The front lenses of a binocular need a mount that can be moved 0.5 mm either way along the axis to set focus, then stays watertight at 1 m depth. Ahead of the rear lens's flat back, the datum, lie that lens (51.9 mm across, 3 mm rim), a 3.2 mm spacer, the front lens (same diameter, rim from 6.3 to 13.9 mm) and a 53x0.5 threaded clamping ring, 6 mm long. The barrel round them has a 54.4 mm seal bore from 5.1 mm behind the datum to 3.5 mm ahead, entered by a cone, then a 56x0.75 thread from 5 to 13 mm ahead, 55.25 mm at its crests, and a 56.2 mm bore beyond; a rubber lip closes the front 21 mm ahead. Yearly need: 40,000.

Focus is set by screwing, so the 56x0.75 thread is also the adjuster: 0.5 mm is two thirds of a turn. The body is 24.9 mm long, which leaves room for that movement at both ends.

I turn it from 6061 tube and anodise it black. Both lenses stand in one 52 mm bore, cut in one chucking, against a shoulder with a 48 mm opening, so they share an axis.

The outer seal sits behind the thread. Its 1.5 mm cord in a 52 mm groove measures 55 mm across, so it passes the barrel's 55.25 mm crests unhurt and is then squeezed 20% in the 54.4 mm bore. A second groove inside, 53.5 mm across, puts a 1 mm cord round the rim of the front lens.

That groove lies under the outer thread and leaves about 0.8 mm of wall, the thinnest place. Two notches in the front rim take a ring spanner.

CAD program (FreeCAD, mm):

```python
"""Objective cell. z runs rearward from its front rim; the datum, the rear lens's flat back on the shoulder, is at z = 20.4."""

import FreeCAD as App
import Part
from FreeCAD import Vector

EDGE = 0.3
PLAY = 0.05
SEAL_GROOVE = 1.3  # for 1 mm cord
CELL_THREAD = (56, 0.75)
CELL_SEAT_D = 54.4
OBJECTIVE_D = 52
RETAINER_THREAD = (53, 0.5)
CELL_OUT = [(54.9, 7.7), (CELL_THREAD[0], 7, 0.55), (CELL_SEAT_D - PLAY, 10.2)]
CELL_BORE = [(RETAINER_THREAD[0], 7), (52.5, 1), (OBJECTIVE_D, 12.4), (48, 4.5)]
CELL_GROOVE = (52, 21.7, 2)  # its O-ring, 55 across, clears the crests of the barrel's thread
GLASS_GROOVE = (53.5, 9, SEAL_GROOVE)  # in the bore, round the rim of the outer lens
NOTCH_WIDE, NOTCH_DEEP = 2, 1  # for the ring spanner


def outline(steps, inside=False):
    """The (diameter, z) corners of a row of steps, each outside corner chamfered."""
    points, z, way = [], 0, -1 if inside else 1
    for k, (d, long, *own) in enumerate(steps):
        edge = own[0] if own else EDGE
        front, rear = (
            min(edge, max(0, way * (d - steps[n][0]) / 2)) if 0 <= n < len(steps) else edge
            for n in (k - 1, k + 1)
        )
        points += [
            (d - 2 * way * front, z),
            (d, z + front),
            (d, z + long - rear),
            (d - 2 * way * rear, z + long),
        ]
        z += long
    return list(dict.fromkeys((round(d, 4), round(z, 4)) for d, z in points))


def turn(out, bore):
    """A stepped round body along z with its bore."""
    points = outline(out) + outline(bore, True)[::-1]
    profile = Part.makePolygon([Vector(d / 2, 0, z) for d, z in points + points[:1]])
    return Part.Face(profile).revolve(Vector(0, 0, 0), Vector(0, 0, 1), 360)


def groove(d, z, wide):
    """The ring to cut for a groove in the outside, d across its floor."""
    return post(2 * d, z, wide).cut(post(d, z, wide))


def post(d, z, long):
    return Part.makeCylinder(d / 2, long, Vector(0, 0, z))


def notches(d):
    return Part.makeCompound([
        Part.makeBox(
            d / 3, NOTCH_WIDE, 2 * NOTCH_DEEP, Vector(x - d / 6, -NOTCH_WIDE / 2, -NOTCH_DEEP)
        )
        for x in (d / 2, -d / 2)
    ])


result = (
    turn(CELL_OUT, CELL_BORE)
    .cut(groove(*CELL_GROOVE))
    .cut(post(*GLASS_GROOVE))
    .cut(notches(CELL_THREAD[0]))
)
Part.show(result)
```
